Design the cover of a vacuum robot's dust box, which the user lifts off to change the bag.
- Box rim: 359 × 91 mm outside, corners of 11.6 mm radius, 3 mm wall, leaning in slightly toward the floor. Halfway along each long side a small moulding mark stands proud just below the rim.
- A foam ring 3 mm thick and 3.9 mm wide lies between rim and cover; the cover must hold it when lifted.
- Suction inside reaches 0.1 bar. The rim's long walls must not be drawn inwards.
- The box slides out sideways between two walls 100 mm apart. There are 34 mm above the rim.
- Dust, sometimes damp.
- No tools, no latches to break.
- 1,000 a year.

Suction presses on a long flat plate, so stiffness decides the material. I take polypropylene with 30 % glass, injection-moulded, 3 mm thick. Across about 88 mm between the seals, 0.01 MPa bends it by some 0.5 mm at the middle, with a modulus near 6 GPa. The stress is 0.01 × 88²/8 over 3²/6, or 6.5 MPa.

The cover is 364 × 96 mm, which leaves 4 mm between the two walls. An outer skirt, which reaches 9 mm below the plate, centres it on the box. Inside, a second lip about 2 mm thick runs parallel to it. The lip stands behind the rim and props the long walls against the suction. Between skirt and lip lies the channel that holds the foam ring.

Halfway along each long side the skirt is 0.5 mm thinner over 15 mm, to clear the moulding mark. Suction holds the cover in use, so there is no latch. The walls taper slightly to leave the mould.

CAD program (CadQuery, mm):

```python
"""Dust lid."""

import cadquery as cq

TUB_WALL = 3
TUB_HALF = 182
GATE_RELIEF = 18

top, ceiling = 440, 440 - TUB_WALL
middle = -124
plan = (2 * TUB_HALF, 96, 14)
relief = (GATE_RELIEF, 96, 0)


def outline(size, inset):
    """Sketch of a rectangle of (width, depth, corner radius); inset moves all edges inward."""
    width, depth, radius = size
    sketch = cq.Sketch().rect(width - 2 * inset, depth - 2 * inset)
    if radius:
        sketch = sketch.vertices().fillet(radius - inset).reset()
    return sketch


def lofted(size, low, high):
    """Solid between two (z, inset) levels of an outline."""
    (z0, inset0), (z1, inset1) = low, high
    return (
        cq.Workplane("XY", origin=(0, middle, z0))
        .placeSketch(
            outline(size, inset0),
            outline(size, inset1).moved(cq.Location(cq.Vector(0, 0, z1 - z0))),
        )
        .loft(ruled=True)
    )


result = (
    lofted(plan, (top - 12, 0), (top, 0.25))
    .cut(lofted(plan, (top - 12, 1.9), (ceiling, 2.2)))
    .cut(lofted(relief, (top - 12, 1.4), (ceiling, 1.7)))
    .union(lofted(plan, (top - 11, 5.9), (ceiling, 5.7)))
    .cut(lofted(plan, (top - 11, 7.6), (ceiling, 7.9)))
)
```
